- A toy spider's fang, which hangs point down in front of the head. A child can turn it to another angle, and it stays there.
- It hangs on one horizontal friction pin, 4.8 mm across, whose snap lip catches a shoulder 3.0 mm beyond the middle of the fang's 8 mm layer.
- The piece inboard ends 4.1 mm from that middle.
- In the same layer, an arm ends 4.1 mm from the pin's axis. The fang's root must turn freely in front of it.
- When the spider walks into a wall, the tip may take about 5 N.
- For ages 8 and up, so the point must not be sharp.
- A year's need is 60,000.

Turning in front of the arm sets the root: a round hub of 3.8 mm radius clears the arm's end by 0.3 mm. The hub is 7.8 mm thick, with a standard 4.9 mm hole in which the pin's friction band holds the chosen angle. A knock from the front turns the fang on its pin before it bends.

The tooth is 22 mm long from the pin, with an arched back and a straight belly. It ends 1.8 mm across, so it looks pointed but is blunt.

It is ABS, injection moulded in two plates that part along the tooth's ridge. Back and belly fall away from that ridge by 7 degrees, which shapes the tooth and frees it from the mould. A pocket in each flank leaves a 1.2 mm web, because the root would otherwise be over 7 mm of solid plastic and would sink.

CAD program (FreeCAD, mm):

```python
"""Fang, laid flat: the pin's axis is z, with z = 0 in the middle of the layer; the point is at +x and the arched back at -y."""

import math
import FreeCAD as App
import Part
from FreeCAD import Vector

PITCH = 8
THICK = 7.8  # along a hole
WIDE = 7.6  # across a beam; 7.4 would leave too thin a rim
DRAFT, EDGE = 0.6, 0.25  # EDGE: the radius round a face
HOLE = 4.9
RECESS, RECESS_DEEP, RECESS_LEAD, SHOULDER = 6.2, 0.9, 20, 0.2  # takes a pin's collar or lip; its wall and its chamfered shoulder lead the pin in
WALL = 1.2
HALF, RADIUS = THICK / 2, WIDE / 2
SEAT = HALF - RECESS_DEEP  # from the middle of a hole to the shoulder that a lip catches
FANG_LONG = 22
TOOTH_TIP, TOOTH_RIDGE = 1.8, 7  # across its point; degrees by which back and belly fall away from their ridge


def drafted(depth):
    return depth * math.tan(math.radians(DRAFT))


def rims(part, axis=Vector(0, 0, 1)):
    """The outer edges of the two faces that lie furthest along an axis."""
    faces = sorted(part.Faces, key=lambda face: face.CenterOfMass.dot(axis))
    return [edge for face in (faces[0], faces[-1]) for edge in face.OuterWire.Edges]


def turned(points):
    """Solid of revolution about z, from (radius, z) points."""
    corners = [Vector(r, 0, z) for r, z in points]
    face = Part.Face(Part.makePolygon(corners + corners[:1]))
    return face.revolve(Vector(0, 0, 0), Vector(0, 0, 1), 360)


def tapered(wire, height, taper):
    """Solid from a flat wire up along z; it narrows by taper degrees."""
    end = wire.makeOffset2D(-height * math.tan(math.radians(taper)), 2)
    end.translate(Vector(0, 0, height))
    return Part.makeLoft([wire, end], True, True)


def mirrored(shape):
    return shape.mirror(Vector(0, 0, 0), Vector(0, 0, 1))


def pin_hole(both_ends=True):
    """Round hole along z. With both_ends it has two recesses and two core pins; else one of each, at +z."""
    mouth = RECESS / 2 - (RECESS_DEEP - SHOULDER) * math.tan(math.radians(RECESS_LEAD))
    upper = [(HOLE / 2 + drafted(SEAT), SEAT), (mouth, SEAT + SHOULDER), (RECESS / 2, HALF), (RECESS / 2, HALF + 0.1), (0, HALF + 0.1)]
    lower = [*[(r, -z) for r, z in reversed(upper)], (HOLE / 2, 0)] if both_ends else [(0, -HALF - 0.1), (HOLE / 2 - drafted(HALF + 0.1), -HALF - 0.1)]
    return turned(lower + upper)


def hub():
    end = RADIUS - drafted(HALF)
    barrel = turned([(0, -HALF), (end, -HALF), (RADIUS, 0), (end, HALF), (0, HALF)])
    return barrel.makeFillet(EDGE, rims(barrel))


long = FANG_LONG

root, tip = RADIUS - 0.1, TOOTH_TIP / 2
back = Part.Arc(Vector(0, -root, 0), Vector(long / 2, 0.7 - root, 0), Vector(long, -tip, 0)).toShape()
belly = Part.makePolygon([Vector(long, -tip, 0), Vector(long, tip, 0), Vector(0, root, 0), Vector(0, -root, 0)])
upper_half = tapered(Part.Wire([back] + belly.Edges), HALF, TOOTH_RIDGE)
piece = upper_half.fuse(mirrored(upper_half))

top, bottom = [
    Part.Arc(Vector(0, 0, side * root), Vector(long / 2, 0, side * (root - 0.35)), Vector(long + 0.1, 0, side * tip)).toShape()
    for side in (1, -1)
]
front = Part.makeLine(Vector(long + 0.1, 0, tip), Vector(long + 0.1, 0, -tip))
rear = Part.makeLine(Vector(0, 0, -root), Vector(0, 0, root))
outline = Part.Face(Part.Wire([top, front, bottom, rear]))
outline.translate(Vector(0, -PITCH, 0))
piece = piece.common(outline.extrude(Vector(0, 2 * PITCH, 0)))

piece = piece.fuse(hub()).removeSplitter()
piece = piece.cut(pin_hole())

corners = [Vector(x, y, WALL / 2) for x, y in [(4.2, -1.9), (0.7 * long, -0.85), (0.7 * long, 0.25), (4.2, 1.5)]]
pocket = tapered(Part.makePolygon(corners + corners[:1]), HALF, -DRAFT)
piece = piece.cut(pocket).cut(mirrored(pocket))

result = piece
Part.show(result)
```
